A servo motor with a 19 mm keyed shaft (key 6 mm wide, shaft 35 mm long) drives a 60-tooth spur gear of module 1.25, 20 degrees, through this pinion, at a centre distance of 57.5 mm. The gear is 14 mm wide and may be shifted up to 4 mm toward the motor when wear in the next gear stage is taken up; full tooth contact must remain. The motor gives 3.18 N m at 3,000 rpm in both directions, the gears run in grease, and the housing leaves a room 52 mm across and 39 mm long. Yearly need: 300.

The centre distance leaves a pitch radius of 20 mm, which is 32 teeth. The tooth load is only 3.18 / 0.020 = 159 N. Over 14 mm of contact that bends the teeth by about 25 MPa, so wear matters more than strength: 42CrMo4, hobbed and nitrided.

The teeth are 18 mm wide, 4 mm more than the gear's, so the gear stays fully in mesh wherever it is set. They are cut 0.04 mm thin for running play.

A hub of 31 mm diameter brings the length to 30 mm. It gives the key more length and carries an M5 set screw clear of the teeth, on the side opposite the keyway, where it presses on the round shaft. About 6 mm of steel remains between keyway and tooth root.

CAD program (CadQuery, mm):

```python
"""Tilt pinion."""

import math
import cadquery as cq

BACKLASH = 0.04
TAKE_UP = 4
GEAR_MODULE = 1.25
GEAR_W = 14
PINION_L = 30
PINION_W = GEAR_W + TAKE_UP

teeth = 32
shaft, motor_m, keyway = 19, 6, 2.8
hub = shaft + 12
tap_d = 5


def toothed(module, teeth):
    """Involute teeth of 20 degrees, one centred on +x."""
    pitch = module * teeth / 2
    base, root, tip = pitch * math.cos(math.radians(20)), pitch - 1.25 * module, pitch + module

    def involute(r):
        angle = math.acos(min(base / r, 1))
        return math.tan(angle) - angle

    def half(r):
        return math.degrees((math.pi * module / 2 - BACKLASH) / (2 * pitch) + involute(pitch) - involute(r))

    def polar(r, angle):
        return r * math.cos(math.radians(angle)), r * math.sin(math.radians(angle))

    radii, step = [root + (tip - root) * k / 5 for k in range(6)], 360 / teeth
    outline = cq.Workplane("XY").moveTo(*polar(root, -half(root)))
    for k in range(teeth):
        at = k * step
        if k:
            outline = outline.lineTo(*polar(root, at - half(root)))
        outline = (
            outline.spline([polar(r, at - half(r)) for r in radii[1:]], includeCurrent=True)
            .threePointArc(polar(tip, at), polar(tip, at + half(tip)))
            .spline([polar(r, at + half(r)) for r in radii[-2::-1]], includeCurrent=True)
        )
    return outline.close()


def keyed_bore(d, width, depth):
    bore = cq.Workplane("XY").circle(d / 2).extrude(PINION_L)
    key = cq.Workplane("XY").box(d / 2 + depth, width, PINION_L, centered=(False, True, False))
    return bore.union(key)


pinion = (
    toothed(GEAR_MODULE, teeth)
    .extrude(PINION_W)
    .union(cq.Workplane("XY").circle(hub / 2).extrude(PINION_L))
    .cut(keyed_bore(shaft, motor_m, keyway))  # keyed hub 19
)

# set screw through the hub wall opposite the keyway
screw = cq.Workplane("YZ", origin=(0, 0, PINION_L - 7)).circle(tap_d / 2).extrude(-hub)

result = pinion.cut(screw)
```
